Background: the round wall of a cryopump's vacuum case, between a flange at the inlet and a flat end plate.

Requirements:
- The inlet flange offers a socket of 376 mm bore, 8 mm deep.
- The end plate offers a spigot of 368 mm, 2 mm high, with a wider rim behind it.
- From the socket's floor to that rim is 242 mm.
- Both neighbours are 304L; both joints are permanent and vacuum tight.
- A heating mat is strapped round the outside and needs a smooth surface.
- One bar presses from outside, and the end plate adds 11 kN along the axis.
- The inside sees high vacuum and water vapour, at up to 70 °C.
- Yearly need: 300.

375 mm is no stock pipe size, and boring one from thick tube would waste most of it. So the shell is cut from 304L sheet by laser, rolled and seam welded, which gives one even thickness and a smooth outside for the mat.

Socket and spigot leave 4 mm between them on the radius. A rolled ring is never quite round, and it goes in unmachined, so each end gets 1 mm of play on the diameter. That leaves a 3 mm wall: 375 mm outside, 369 mm inside.

Strength doesn't limit it. For a cylinder 242 mm long, the elastic buckling pressure is about 2.6 E (t/D)^2.5 / (L/D − 0.45 √(t/D)) = 47 bar, against 1 bar. The end load adds 11,000 N / 3,506 mm² = 3 MPa.

CAD program (CadQuery, mm):

```python
"""Shell."""

import cadquery as cq

SHELL_D, SHELL_T, SHELL_Z = 375, 3, 12
TOP = 262
END_T = 10
SHELL_H = TOP - END_T + 2 - SHELL_Z

result = (
    cq.Workplane("XY")
    .circle(SHELL_D / 2)
    .circle(SHELL_D / 2 - SHELL_T)
    .extrude(SHELL_H)
)
```
